- Carries a patrol robot's electronics as one unit, wired on the bench.
- Datum: robot's centre plane, x forward. Four rubber mounts with M6 threads stand at x = 341.5 and −311.5, y = ±160.
- The upper hull is lowered over it: stay within x −575 to 532 and y ±195.
- Units, with a screw ear at each end: four motor drivers 150 × 100 mm, computer 170 × 120, router 110 × 90, converter 100 × 60, two contactors 70 × 50, safety relay 120 × 45, fuse block 160 × 30, deck connector 120 × 30, main fuse 80 × 30, diode 50 × 30. Two bare boards, 140 × 90.
- Connector and fuses must be reached through a hatch above x −410 to −75.
- About 6 kg in all, shaken by kerbs.
- Cooling air passes down through the tray to motors and battery.
- Eight motor leads and two battery leads hang below it.
- 50 a year.

Units and boards are screwed on from above, so the tray can be filled and tested before it goes in. I cut it from 2 mm 5052 and bend up a 16 mm lip along each long side. The lips matter because the sheet is 1,024 × 370 mm and overhangs its mounts by 185 mm at either end.

The drivers go to the corners, each near the motors it feeds. Connector and fuses lie aft, under the hatch.

Twenty-eight pressed-in M4 nuts hold the units, so they need no spanner underneath. The boards stand on eight pressed-in standoffs.

Air needs a way down. Three windows lie open between the units, and there is one under each driver, each board and the computer, 18 mm smaller all round than the unit, so that the flow also reaches their bases.

Ten 16.4 mm holes take cable glands. They carry the weight and pull of the hanging leads, which would otherwise come on the terminals.

The part in CadQuery (millimetres):

```python
"""Tray."""

import cadquery as cq

CLEAR = {3: 3.4, 4: 4.5, 5: 5.5, 6: 6.6, 8: 9.0, 10: 11.0, 12: 12.5}
CLINCH = {3: (4.2, 6.3, 1.5), 4: (5.4, 7.9, 2), 5: (6.4, 8.7, 2), 6: (8.7, 11, 4)}  # hole, body, height
STANDOFF_HOLE = {3: 4.2, 5: 7.1}
CHAIN_PITCH = 15.875
CHAIN_LINKS = 36
SPROCKET_TEETH = 16
ARM_L = (CHAIN_LINKS - SPROCKET_TEETH) / 2 * CHAIN_PITCH  # pivot to axle
WHEELBASE_X = 15  # its middle
PIVOT_X = {s: WHEELBASE_X + s * 2 * ARM_L for s in (1, -1)}  # front, rear
LUG_T = 12
CROSS_T = 3
CROSS_AT = [(x - s * (LUG_T / 2 + CROSS_T), -s) for s, x in PIVOT_X.items()]  # the two cross members that the mounts stand on: x of the upright web's face, and the way it looks
TRAY = (1024, 370)
TRAY_T = 2
TRAY_LIP = 16
TRAY_R = 2  # inside the bends
MOUNT_AT = (18, 160)
DRIVER, DRIVER_AT = (150, 100, 40), (424, 120)  # from the middle of the wheelbase
COMPUTER, COMPUTER_AT = (170, 120, 55), (200, 107)
ROUTER, ROUTER_AT = (110, 90, 30), (30, 10)
CONVERTER, CONVERTER_AT = (100, 60, 30), (-10, 135)
CONTACTOR, CONTACTORS_AT = (70, 50, 60), [(-250, 135), (-150, 135)]
FUSE, FUSE_AT = (80, 30, 30), (-370, -28)
DIODE, DIODE_AT = (50, 30, 30), (-370, 28)
BRANCH_FUSES, BRANCH_FUSES_AT = (160, 30, 30), (-170, 60)
SAFETY_RELAY, SAFETY_RELAY_AT = (120, 45, 40), (-10, -135)
DECK_SOCKET = (120, 30, 30)
DECK_SOCKET_AT = (-140, -57)
UNIT_EAR = (12, 3)  # at each end of a unit: reach, thickness
POWER_BOARD, POWER_BOARD_AT = (140, 90), (-190, -133)
CONTROL_BOARD, CONTROL_BOARD_AT = (140, 90), (160, -120)
BOARD_EDGE = 5
TRAY_WINDOWS = [((165, -18), (110, 80)), ((410, 0), (190, 90)), ((280, -110), (70, 100))]  # middle and size
AIR_RIM = 18  # left round the window under each driver, board and the computer, through which the air reaches its base
BATTERY_GLANDS, MOTOR_GLANDS = [(-470, -16), (-470, 16)], [(90, 15), (62, 15)]  # they take the pull of the hanging leads; the motors' lie inboard of each pivot


def four(x, y):
    return [(a * x, b * y) for a in (-1, 1) for b in (-1, 1)]


CROSS_MOUNTS = [(-MOUNT_AT[0], s * MOUNT_AT[1]) for s in (-1, 1)]
TRAY_MOUNTS = [(x + way * u, y) for x, way in CROSS_AT for u, y in CROSS_MOUNTS]


def unit_screws(size, at=(0, 0)):
    """A unit on the tray is screwed from above, through an ear at each end."""
    return [(at[0] + s * (size[0] + UNIT_EAR[0]) / 2, at[1]) for s in (-1, 1)]


def board_holes(size, at=(0, 0)):
    return [(at[0] + x, at[1] + y) for x, y in four(size[0] / 2 - BOARD_EDGE, size[1] / 2 - BOARD_EDGE)]


def driver_at(sx, sy):
    return WHEELBASE_X + sx * DRIVER_AT[0], sy * DRIVER_AT[1]


def motor_glands(sx, sy):
    return [(PIVOT_X[sx] - sx * x, sy * y) for x, y in MOTOR_GLANDS]


UNITS = [*[("Servo driver", DRIVER, driver_at(*corner)) for corner in four(1, 1)], *[("Contactor", CONTACTOR, at) for at in CONTACTORS_AT],
         ("Computer", COMPUTER, COMPUTER_AT), ("Router", ROUTER, ROUTER_AT), ("Converter", CONVERTER, CONVERTER_AT), ("Main fuse", FUSE, FUSE_AT), ("Charge diode", DIODE, DIODE_AT),
         ("Branch fuses", BRANCH_FUSES, BRANCH_FUSES_AT), ("Safety relay", SAFETY_RELAY, SAFETY_RELAY_AT), ("Deck socket", DECK_SOCKET, DECK_SOCKET_AT)]
AIR_WINDOWS = [(at, (size[0] - 2 * AIR_RIM, size[1] - 2 * AIR_RIM)) for size, at in (
    *[(DRIVER, driver_at(*corner)) for corner in four(1, 1)], (COMPUTER, COMPUTER_AT), (POWER_BOARD, POWER_BOARD_AT), (CONTROL_BOARD, CONTROL_BOARD_AT))]
TRAY_GLANDS = BATTERY_GLANDS + [p for corner in four(1, 1) for p in motor_glands(*corner)]
UNIT_SCREWS = [p for _, size, at in UNITS for p in unit_screws(size, at)]
BOARD_SCREWS = board_holes(POWER_BOARD, POWER_BOARD_AT) + board_holes(CONTROL_BOARD, CONTROL_BOARD_AT)

face = cq.Workplane("XY", origin=(0, 0, TRAY_T))
inside = (
    face.center(WHEELBASE_X, 0)
    .box(TRAY[0], TRAY[1] - 2 * TRAY_T, TRAY_LIP, centered=(True, True, False))
    .edges("|X and <Z").fillet(TRAY_R)
)
tray = (
    cq.Workplane("XY", origin=(WHEELBASE_X, 0, 0))
    .box(*TRAY, TRAY_LIP, centered=(True, True, False))
    .edges("|X and <Z").fillet(TRAY_R + TRAY_T)
    .cut(inside)
)

for d, points in ((CLINCH[4][0], UNIT_SCREWS), (STANDOFF_HOLE[3], BOARD_SCREWS), (CLEAR[6], TRAY_MOUNTS), (16.4, TRAY_GLANDS)):
    tray = tray.cut(face.pushPoints(points).circle(d / 2).extrude(-TRAY_T))

for middle, size in TRAY_WINDOWS + AIR_WINDOWS:
    window = cq.Workplane("XY").center(*middle).rect(*size).extrude(TRAY_T).edges("|Z").fillet(15)
    tray = tray.cut(window)

result = tray
```
